When a technician turns a lift's ball screw by hand, the nut must not run off the free end and lose its balls. A stop is needed on that end.

- The screw is 20 mm across. Its end face has two M4 threads, 9 deep, opposite each other on an 11 mm circle.
- The nut's front face is a ring, 30 mm inside and 36 outside.
- In normal use the nut comes no nearer than 5.9 mm to the screw's end; other stops act first.
- Hand torque on the screw is up to 1 N m, with a lead of 5 mm.
- The end is in view at the front of the lift, so nothing may catch a sleeve.
- 150 a year.

To catch the nut, the stop must reach past the 30 mm opening and bear on the ring out to 36. I make it a plain disc of 40 mm, turned from C45 bar and zinc plated.

One N m by hand pushes with 2π × 0.9 / 0.005 = 1.1 kN. Two M4 screws share that at about 64 MPa, so they are enough. They would not hold the lift's motor, and don't have to, since the nut stays 5.9 mm away in use.

The screws are countersunk, which leaves a smooth face. Their sinks are 2.3 mm deep, so a thickness of 5 keeps 2.7 mm of steel under the heads. M4 × 12 screws then reach 7 mm into the 9 mm threads. The sinks are 9.1 wide on an 11 mm circle and just stay apart. Both outer edges have a 0.5 mm chamfer. The rear one needs it too, as it stands 10 mm proud of the screw and, left sharp, could catch a sleeve; the rear face is still flat out to 39 mm, past the nut's 36.

The model, in FreeCAD:

```python
"""End disc."""

import math
import FreeCAD as App
import Part
from FreeCAD import Vector

CLEAR = {3: 3.4, 4: 4.5, 5: 5.5, 6: 6.6}  # ISO 273 medium
SINK = {3: 6.8, 4: 9.1}  # countersinks for ISO 10642
LEAD_IN = 0.5


def ring(d, count, start=0):
    """Even places on a pitch circle."""
    turns = [math.radians(start + 360 * k / count) for k in range(count)]
    return [(d / 2 * math.cos(t), d / 2 * math.sin(t)) for t in turns]


def bore(d, depth, top):
    """A plain hole, down from top."""
    return Part.makeCylinder(d / 2, depth, top - Vector(0, 0, depth))


def sunk(size, depth, top):
    """A clearance hole for a countersunk screw."""
    sink = (SINK[size] - CLEAR[size]) / 2
    cone = Part.makeCone(CLEAR[size] / 2, SINK[size] / 2, sink, top - Vector(0, 0, sink))
    return bore(CLEAR[size], depth, top).fuse(cone)


DISC_D, DISC_T, DISC_SCREWS = 40, 5, ring(11, 2, 125)

disc = Part.makeCylinder(DISC_D / 2, DISC_T)
rims = [e for e in disc.Edges if isinstance(e.Curve, Part.Circle)]
disc = disc.makeChamfer(LEAD_IN, rims)  # the rear edge stands proud of the screw
for x, y in DISC_SCREWS:
    disc = disc.cut(sunk(4, DISC_T, Vector(x, y, DISC_T)))

result = disc.removeSplitter()
Part.show(result)
```
